A flat 1.9 mm steel lid closes the front of a floor-standing home battery, and the joint to its cast body must keep out a garden hose (IP66) for years at room temperatures of 0 to 40 °C. The seal lies in a groove in the body's upright front face, 4 mm wide and 2.3 mm deep, whose middle line is a rectangle of 580 x 350 mm with 13 mm corner radii; the lid is drawn down onto the face by M4 screws 72 to 81 mm apart, outside the groove. Electricians take the lid off with the battery standing, and the seal must then stay where it is; 40,000 are needed a year.

The seal is a closed ring, moulded in one piece, so it has no butt joint that could leak. Silicone keeps its spring for years under squeeze. A soft grade of 40 Shore A is used because a thin lid would bow between its screws over a hard one.

The section is 2.5 mm wide and 3 mm high. In the 2.3 mm groove it is squeezed by 0.7 / 3 = 23%. It fills about 7.1 of the groove's 9.2 mm², so the rubber has room to bulge and the lid can reach the metal.

A ring narrower than its groove would drop out of an upright face. Twenty round nibs, 4.2 mm across, therefore grip the 4 mm groove. They are only 1.2 mm high and sit at mid-height, clear of both sealing faces. The mould parts round the flanks for the same reason: no flash lies where the ring seals. The ring's edges are rounded by 0.7 mm.

The part in build123d (millimetres):

```python
"""Lid gasket. Silicone of 40 Shore A, drawn free; the lid squeezes it by 23% at the screws and 21% between them. Nibs keep it in its groove while the lid is off"""

from build123d import *

ROOM_X = 285
ROOM_Y = 170
ROOM_R = 8
GROOVE_OUT, GROOVE, GASKET = 5, (4, 2.3), (2.5, 3)  # middle line outside the room; width, height
NIB_PITCH = 95
CUT = Mode.SUBTRACT
MIDDLE = [(0, 0)]


def discs(d, z=0, at=MIDDLE, plane=Plane.XY):
    with BuildSketch(plane.offset(z)) as s:
        with Locations(*at):
            Circle(d / 2)
    return s.sketch


def rects(w, h, r=0, z=0, at=MIDDLE, plane=Plane.XY):
    with BuildSketch(plane.offset(z)) as s:
        with Locations(*at):
            RectangleRounded(w, h, r) if r else Rectangle(w, h)
    return s.sketch


def seal_ring(width, height):
    with BuildPart() as p:
        for out, mode in ((GROOVE_OUT + width / 2, Mode.ADD), (GROOVE_OUT - width / 2, CUT)):
            extrude(rects(2 * (ROOM_X + out), 2 * (ROOM_Y + out), ROOM_R + out), height, mode=mode)
    return p.part


x, y = ROOM_X + GROOVE_OUT, ROOM_Y + GROOVE_OUT
nibs = [(NIB_PITCH * (k + 0.5), s * y) for s in (-1, 1) for k in range(-3, 3)] + [(s * x, NIB_PITCH * (k + 0.5)) for s in (-1, 1) for k in range(-2, 2)]
with BuildPart() as p:
    add(seal_ring(*GASKET))
    fillet(p.edges().group_by(Axis.Z)[0] + p.edges().group_by(Axis.Z)[-1], 0.7)
    extrude(discs(GROOVE[0] + 0.2, GASKET[1] / 2, nibs), 0.6, both=True)

result = p.part
```
